A 5 kg robot arm stands on this part and slews on it; the slewing motor sits inside. Origin: slewing axis at floor level, x rearward, z up, mm.

- Floor: M10 at x −110/166, y ±110; 8 mm pins at (−89, 110) and (147, −110).
- Reducer: 115 pilot, face z 210, 16 M5 on 100, driven from below. Turning column starts at z 253.5.
- Motor: 80 square, shaft at x 124.6, on a 134×88×6 plate under z 164; M5 at ±16 in x, ±60 in y. It must leave rearward with the base bolted down.
- Stop pin: 22 diameter, 30 deep from z 234, at x 130; 13 kN sideways in a crash.
- Covers: rear x 182, M4 132×118 about z 93; sides y ±83, M3 64×109 about x 139, z 100; floor plate z 5, M4 at (−106, ±64), (±64, ±106), (126, ±96).
- Cable clip and earths: M4, facing rearward at x 52, (y, z) = (57, 80), (−58, 72), (−58, 54).
- Peak torque: 395 N m slewing, 433 N m tilting about an axis at z 405. 300 a year.

The part must be a stiff column and a motor housing in one, with openings on five sides. At 300 a year a sand casting in A356, heat treated, gives that hollow shape round one core; milling it from solid would waste most of the block.

A barrel 235 mm across with 7 mm walls carries the reducer on an inner deck. A box behind it holds the motor under two shelves 11 mm thick. A 24 mm rib lets the casting's riser feed the deck's thick boss.

Only four pads touch the floor. Between them the foot stands 5 mm clear, which leaves room for the floor plate. The feet put the bolts wide, 235 mm from the opposite edge. The tilting axis lies 405 mm up, and there the swinging arm also thrusts sideways. Folded, the arm's mass acts about as far from that axis, so the thrust can add as much again: 866 N m over 235 mm and two bolts is 1.8 kN each, still little for an M10.

The rear opening, 140 × 102 mm, passes the motor with its 134 mm plate. Clip and earth screws sit on 7 mm ledges that face it, so a hex key reaches them. The stop pin has its own round boss, 40 mm across, joined to the barrel.

The model, in FreeCAD:

```python
"""Base."""

import math

import FreeCAD as App
import Part
from FreeCAD import Vector

X, Y, Z = Vector(1, 0, 0), Vector(0, 1, 0), Vector(0, 0, 1)
DRAFT = 1.1  # on cast and moulded faces along the pull
LEAD_IN = 0.5
EDGE_BREAK, CAST_ROUND = 0.4, 1  # on the cut and on the cast edges that a hand meets
PITCH = {3: 0.5, 4: 0.7, 5: 0.8, 6: 1, 8: 1.25}
CLEAR = {3: 3.4, 4: 4.5, 5: 5.5, 6: 6.6, 8: 9, 10: 11}
INDEX_WIDTH, INDEX_DEPTH, INDEX_LENGTH = 2, 1.2, 8
GEAR = {"inner": 115, "screw": 5, "inner_pcd": 100, "inner_n": 16}
BELT = {"pitch": 5, "length": 400, "small": 24, "large": 36}
MOTOR_PLATE = {"slot_along": 32, "slot_across": 120}
STOP_PIN = {"foot": 22, "seat": 30}  # diameter and length of the foot
STOP_RELIEF = (10, 3)
BARREL_R, BASE_TOP, BASE_WALL, BASE_BLEND = 117.5, 252.5, 7, 5
FOOT_FRONT, BASE_REAR, FOOT_HALF, FOOT_TOP, FOOT_R = -124, 182, 125, 18, 10
PAD_H, PAD_X, PAD_Y = 5, 45, 40
PAD_RUN_OUT, BOX_CORNER_FROM, FOOT_HEEL_FROM = 3.2, 24, 98  # where the edge breaks end: off the pads, up the box, and along the foot's rear
BOLT_X, BOLT_Y = (-110, 166), 110
BOLT_SEAT = 20  # spot faces on the drafted foot
BOX_HALF, BOX_TOP, BOX_SHOULDER, BOX_RIDGE = 83, 210, 179, 147
DECK_Z, DECK_SEAT, DECK_BOSS, DECK_HOLE = (204, 214), 210, (128, 198), 80
DECK_RIB = 24  # the casting's riser feeds the deck's boss through this rib
SHELF_X, SHELF_Y, SHELF_Z = (96, 154), 50, (164, 175)
STOP_BOSS, J1_STOP_R = (20, 234), 130
FOOT_DOWELS, FOOT_DOWEL = [(-89, 110), (147, -110)], (8, 10)  # for a round and a diamond pin in the floor, so that the robot goes back to its place
SIDE_AT = (139, 100)
SIDE_SCREWS = (64, 109)
SIDE_WINDOW = (56, 96)
REAR_Z = 93
REAR_SCREWS = (132, 118)
REAR_WINDOW = (140, 102)
FLOOR_PLATE_HALF = 116
FLOOR_SCREWS = [(-106, 64), (-64, 106), (64, 106), (126, 96)]
LEDGE_X, LEDGE, BASE_CLIP = 52, (18, BASE_WALL), (57, 80)  # the ledges for clip and earth screws face the rear opening, and freeze with the wall
BASE_EARTH = [(-58, 72), (-58, 54)]


def pitch_r(belt, teeth):
    return teeth * belt["pitch"] / (2 * math.pi)


def centres(belt):
    """The distance between the pulleys of a belt."""
    free = belt["length"] - (belt["small"] + belt["large"]) * belt["pitch"] / 2
    step = pitch_r(belt, belt["large"]) - pitch_r(belt, belt["small"])
    return (free + math.sqrt(free ** 2 - 8 * step ** 2)) / 4


def polar(r, angle):
    return r * math.cos(math.radians(angle)), r * math.sin(math.radians(angle))


def ring(pcd, count, first=0):
    return [polar(pcd / 2, first + 360 * k / count) for k in range(count)]


def corners(width, height, x=0, y=0):
    return [(x + i * width / 2, y + j * height / 2) for i in (-1, 1) for j in (-1, 1)]


def around(middle, size):
    return middle - size / 2, middle + size / 2


def rise(length):
    """What the draft makes of a length along the pull."""
    return length * math.tan(math.radians(DRAFT))


def edges_at(shape, picked):
    """The edges whose middle is picked."""
    return [e for e in shape.Edges if picked(e.valueAt((e.FirstParameter + e.LastParameter) / 2))]


def prism(points, way):
    return Part.Face(Part.makePolygon([*points, points[0]])).extrude(way)


def block(x, y, z, axis=None, r=0):
    """A box between pairs of coordinates, with its edges along the axis rounded."""
    box = Part.makeBox(x[1] - x[0], y[1] - y[0], z[1] - z[0], Vector(x[0], y[0], z[0]))
    if not r:
        return box
    return box.makeFillet(r, [e for e in box.Edges if abs(e.Curve.Direction.dot(axis)) > 0.9])


def drafted(points, half):
    """A prism across y that narrows from y = 0 toward both sides."""
    wires = []
    for y in (-half, 0, half):
        inset = rise(abs(y))
        section = []
        for a, p, b in zip([points[-1], *points[:-1]], points, [*points[1:], points[0]]):
            u, v = (p - a).normalize(), (b - p).normalize()
            section.append(p + (v - u) * (inset / (u.x * v.z - u.z * v.x)) + Y * y)
        wires.append(Part.makePolygon([*section, section[0]]))
    return Part.makeLoft(wires, True, True)


def turned(profile, at, out):
    """Revolves (radius, z) points about the axis that leaves the given point."""
    section = Part.Face(Part.makePolygon([Vector(r, 0, z) for r, z in [*profile, profile[0]]]))
    return section.revolve(Vector(), Z, 360).transformed(App.Placement(at, App.Rotation(Z, out)).toMatrix())


def pilot_of(d, depth, kind):
    """Diameter and full-size depth of the drilled hole under a thread or a reamed hole."""
    if kind == "ream":
        return d - 0.2, depth + 1
    return d - PITCH[d], depth + 3 * PITCH[d]


def drill(points, out, d, depth, kind="through", sink=None):
    r = d / 2
    profile = [(0, 0), (sink[0] / 2, 0), (sink[0] / 2, -sink[1]), (r, -sink[1])] if sink else [(0, 0), (r, 0)]
    if kind in ("tap", "ream"):
        pilot, deep = pilot_of(d, depth, kind)
        profile += [(r, -depth), (pilot / 2, -depth), (pilot / 2, -deep), (0, -deep - 0.3 * pilot)]
    else:
        profile += [(r, -depth - 0.5), (0, -depth - 0.5)]
    return [turned(profile, p, out) for p in points]


def bore(at, d, depth):
    r = d / 2
    return turned([(0, LEAD_IN), (r + 2 * LEAD_IN, LEAD_IN), (r, -LEAD_IN), (r, -depth), (0, -depth)], at, Z)


def countersink(at, out, d):
    """Breaks the edge of a hole's mouth."""
    r = d / 2 + EDGE_BREAK
    return Part.makeCone(r - 1, r + 1, 2, at - out, out)


def roof(half, z0, z1, x0, x1):
    """A bar along x whose top, z1 high at its edges, rises with the draft toward the parting at y = 0."""
    section = [(-half, z0), (half, z0), (half, z1), (0, z1 + rise(half)), (-half, z1)]
    return prism([Vector(x0, y, z) for y, z in section], X * (x1 - x0))


def box_outline(inset=0, rear=BASE_REAR + 3, y=0):
    slope = (BOX_TOP - BOX_SHOULDER) / (BASE_REAR - BOX_RIDGE)
    ridge = BOX_RIDGE - inset * 0.4
    low, top = PAD_H - 1.5 * inset, BOX_TOP - inset
    return [Vector(x, y, z) for x, z in [(0, low), (rear, low), (rear, top - (rear - ridge) * slope), (ridge, top), (0, top)]]


def base_body():
    rear = BASE_REAR + 1
    body = roof(FOOT_HALF, 0, FOOT_TOP, 2 * FOOT_FRONT, 2 * rear)
    body = body.fuse(Part.makeCylinder(BARREL_R, BASE_TOP - PAD_H, Vector(0, 0, PAD_H)))
    box = drafted(box_outline(), BOX_HALF)
    box = box.makeFillet(3, edges_at(box, lambda p: abs(p.y) > BOX_HALF - 1 and p.z > BOX_SHOULDER))
    body = body.fuse(box)
    on_barrel = edges_at(body, lambda p: abs(math.hypot(p.x, p.y) - BARREL_R) < 0.1 and 2 * FOOT_TOP < p.z <= BOX_TOP)
    body = body.makeFillet(BASE_BLEND, on_barrel)
    on_foot = edges_at(body, lambda p: FOOT_TOP < p.z < FOOT_TOP + 3 and FOOT_FRONT < p.x < BASE_REAR and 1 < abs(p.y) < FOOT_HALF - 1)
    body = body.makeFillet(BASE_BLEND, on_foot)

    plan = [(FOOT_FRONT, -FOOT_HALF), (rear, -FOOT_HALF), (rear + rise(FOOT_HALF), 0), (rear, FOOT_HALF), (FOOT_FRONT, FOOT_HALF), (FOOT_FRONT - rise(FOOT_HALF), 0)]
    foot = prism([Vector(x, y, 0) for x, y in plan], Z * (2 * BASE_TOP))
    foot = foot.makeFillet(FOOT_R, edges_at(foot, lambda p: abs(p.y) > 1 and abs(p.z - BASE_TOP) < 1))
    body = body.common(foot)
    body = body.cut(block((BASE_REAR, 2 * BASE_REAR), (-2 * FOOT_HALF, 2 * FOOT_HALF), (-PAD_H, 2 * BASE_TOP)))

    # what a cast round takes off the upper edge of the foot
    section = [(0, 0), (FOOT_HALF, 0), (FOOT_HALF, FOOT_TOP), (0, FOOT_TOP + rise(FOOT_HALF))]
    slab = prism([Vector(2 * FOOT_FRONT, y, z) for y, z in section], X * (2 * rear - 2 * FOOT_FRONT)).common(foot)
    arris = slab.cut(slab.makeFillet(CAST_ROUND, edges_at(slab, lambda p: p.y > 1 and p.z > FOOT_TOP - 1)))
    body = body.cut([arris, arris.mirror(Vector(), Y)])

    r, top = STOP_BOSS
    x0 = BARREL_R - BASE_WALL
    a, b, c, d = [Vector(x, y, BOX_SHOULDER) for x, y in [(x0, -r), (J1_STOP_R, -r), (J1_STOP_R, r), (x0, r)]]
    nose = Part.Arc(b, Vector(J1_STOP_R + r, 0, BOX_SHOULDER), c).toShape()
    boss = Part.Face(Part.Wire([Part.makeLine(a, b), nose, Part.makeLine(c, d), Part.makeLine(d, a)])).extrude(Z * (BASE_TOP - BOX_SHOULDER))
    return body.fuse(boss.common(roof(2 * r, BOX_SHOULDER, top - rise(2 * r), x0 - 1, BASE_REAR)))


def base_room():
    inside, half = BARREL_R - BASE_WALL, BOX_HALF - BASE_WALL
    room = Part.makeCylinder(inside, DECK_Z[0] + BASE_WALL, Vector(0, 0, -BASE_WALL))
    room = room.makeFillet(4, edges_at(room, lambda p: p.z > DECK_Z[0] - 1))
    cup = Part.makeCylinder(inside, BASE_TOP + BASE_WALL - DECK_Z[1], Vector(0, 0, DECK_Z[1]))
    cup = cup.makeFillet(4, edges_at(cup, lambda p: p.z < DECK_Z[1] + 1))
    box = prism(box_outline(BASE_WALL + 1, BASE_REAR - BASE_WALL, -half), Y * (2 * half))
    box = box.makeFillet(3, edges_at(box, lambda p: p.z > 0 and p.x > 1))
    room = room.fuse(cup).fuse(box)

    room = room.cut(Part.makeCylinder(DECK_BOSS[0] / 2, DECK_Z[0] - DECK_BOSS[1], Vector(0, 0, DECK_BOSS[1])))
    room = room.cut(block(around(0, DECK_RIB), (0, BARREL_R), (DECK_BOSS[1], DECK_SEAT), Y, 3))
    room = room.fuse(Part.makeCylinder(DECK_HOLE / 2, DECK_Z[1] - DECK_BOSS[1] + 2, Vector(0, 0, DECK_BOSS[1] - 1)))
    for side in (-1, 1):
        room = room.cut(block(SHELF_X, around(side * BOX_HALF, 2 * (BOX_HALF - SHELF_Y)), SHELF_Z, Z, 6))
    for spots in ([BASE_CLIP], BASE_EARTH):
        (y, top), (_, low) = spots[0], spots[-1]
        across = around((y + math.copysign(BARREL_R, y)) / 2, BARREL_R - abs(y) + LEDGE[0])
        room = room.cut(block((LEDGE_X - LEDGE[1], LEDGE_X), across, around((top + low) / 2, top - low + LEDGE[0]), X, 8))
    for side in (-1, 1):
        through = sorted((side * (BOX_HALF - BASE_WALL - 1), side * (BOX_HALF + BASE_WALL)))
        room = room.fuse(block(around(SIDE_AT[0], SIDE_WINDOW[0]), through, around(SIDE_AT[1], SIDE_WINDOW[1]), Y, 6))
    return room.fuse(block((BASE_REAR - BASE_WALL - 1, BASE_REAR + BASE_WALL), around(0, REAR_WINDOW[0]), around(REAR_Z, REAR_WINDOW[1]), X, 6))


def between_pads(z0, z1, past=0, gap=0):
    """The cross that the four pads leave free under the foot."""
    x0, x1 = FOOT_FRONT + PAD_X + gap, BASE_REAR - PAD_X - gap
    front, rear = -FLOOR_PLATE_HALF - past, BASE_REAR - gap + past
    wide, narrow = FLOOR_PLATE_HALF + past, FOOT_HALF - PAD_Y - gap
    cross = [(x0, -wide), (x1, -wide), (x1, -narrow), (rear, -narrow), (rear, narrow), (x1, narrow),
             (x1, wide), (x0, wide), (x0, narrow), (front, narrow), (front, -narrow), (x0, -narrow)]
    return prism([Vector(x, y, z0) for x, y in cross], Z * (z1 - z0))


def base_faced():
    base = base_body().cut(base_room())
    base = base.cut(between_pads(0, PAD_H, past=20))
    return base.makeChamfer(LEAD_IN, edges_at(base, lambda p: 1 < p.z < PAD_H - 1))


def at_pad(p):
    return (p.x < FOOT_FRONT + PAD_X + 0.1 or p.x > BASE_REAR - PAD_X - 0.1) and abs(p.y) > FOOT_HALF - PAD_Y - 0.1


BOLTS = [(x, s * BOLT_Y) for x in BOLT_X for s in (-1, 1)]
BOLT_SINK = 3.5
FLOOR_SPOTS = [(x, s * y) for x, y in FLOOR_SCREWS for s in (-1, 1)]
SHELF_SPOTS = corners(MOTOR_PLATE["slot_along"], MOTOR_PLATE["slot_across"], centres(BELT))
SIDE_SPOTS = corners(*SIDE_SCREWS, *SIDE_AT)
BASE_HOLES = [
    *drill([Vector(x, y, FOOT_TOP + 2) for x, y in BOLTS], Z, CLEAR[10], FOOT_TOP + 2, sink=(BOLT_SEAT, BOLT_SINK)),
    *drill([Vector(x, y, DECK_BOSS[1]) for x, y in ring(GEAR["inner_pcd"], GEAR["inner_n"])], -Z, CLEAR[GEAR["screw"]], DECK_SEAT - DECK_BOSS[1]),
    *drill([Vector(x, y, SHELF_Z[0]) for x, y in SHELF_SPOTS], -Z, 5, SHELF_Z[1] - SHELF_Z[0], "tap through"),
    *drill([Vector(x, y, PAD_H) for x, y in FLOOR_SPOTS], -Z, 4, 8, "tap"),
    *drill([Vector(LEDGE_X, y, z) for y, z in [BASE_CLIP, *BASE_EARTH]], X, 4, LEDGE[1], "tap through"),
    *drill([Vector(x, -BOX_HALF, z) for x, z in SIDE_SPOTS], -Y, 3, BASE_WALL, "tap through"),
    *drill([Vector(x, BOX_HALF, z) for x, z in SIDE_SPOTS], Y, 3, BASE_WALL, "tap through"),
    *drill([Vector(BASE_REAR, y, z) for y, z in corners(*REAR_SCREWS, 0, REAR_Z)], X, 4, BASE_WALL, "tap through"),
    *drill([Vector(x, y, 0) for x, y in FOOT_DOWELS], -Z, *FOOT_DOWEL, "ream"),
    *drill([Vector(J1_STOP_R, 0, STOP_BOSS[1] - STOP_PIN["seat"])], Z, *STOP_RELIEF)]
BASE_BORES = [
    bore(Vector(0, 0, DECK_Z[1]), GEAR["inner"], DECK_Z[1] - DECK_SEAT),
    bore(Vector(J1_STOP_R, 0, STOP_BOSS[1]), STOP_PIN["foot"], STOP_PIN["seat"])]

faced = base_faced()
base = faced.makeChamfer(EDGE_BREAK, edges_at(faced, lambda p: abs(p.z) < 0.01 or p.z > BASE_TOP - 0.01))

cut = around(0, math.sqrt(2) * EDGE_BREAK)
for side in (-1, 1):
    corner = App.Placement(Vector(BASE_REAR, side * BOX_HALF, 0), App.Rotation(Z, -45 * side))
    base = base.cut(block((-BASE_BLEND, BASE_BLEND), cut, (BOX_CORNER_FROM, BOX_TOP)).transformed(corner.toMatrix()))
    heel = App.Placement(Vector(BASE_REAR, 0, FOOT_TOP + rise(FOOT_HALF)), App.Rotation(X, -side * DRAFT) * App.Rotation(Y, 45))
    along = sorted((side * FOOT_HEEL_FROM, side * FOOT_HALF))
    base = base.cut(block((-BASE_BLEND, BASE_BLEND), along, cut).transformed(heel.toMatrix()))

base = base.makeChamfer(EDGE_BREAK, edges_at(base, lambda p: abs(p.z - PAD_H) < 0.01 and not at_pad(p)))
run_out = between_pads(PAD_H, PAD_H + 1, past=20).cut(between_pads(PAD_H, PAD_H + 1, past=25, gap=PAD_RUN_OUT))
base = base.fuse(faced.common(run_out)).removeSplitter()

base = base.cut(BASE_BORES)
base = base.cut(BASE_HOLES)

mouths = [countersink(Vector(x, y, 0), -Z, FOOT_DOWEL[0]) for x, y in FOOT_DOWELS]
for x, y in BOLTS:
    tilt = App.Rotation(X, math.copysign(DRAFT, -y))
    mouths.append(countersink(Vector(x, y, 0), -Z, CLEAR[10]))
    mouths.append(countersink(Vector(x, y, FOOT_TOP + rise(FOOT_HALF - BOLT_Y)), tilt.multVec(Z), BOLT_SEAT))
    mouths.append(countersink(Vector(x, y, FOOT_TOP + 2 - BOLT_SINK), Z, CLEAR[10]))
base = base.cut(mouths)

# the groove by which an axis is set to zero
x, y = polar(BARREL_R + INDEX_WIDTH / 2 - INDEX_DEPTH, -90)
base = base.cut(Part.makeCylinder(INDEX_WIDTH / 2, INDEX_LENGTH + 1, Vector(x, y, BASE_TOP - INDEX_LENGTH)))

result = base
Part.show(result)
```
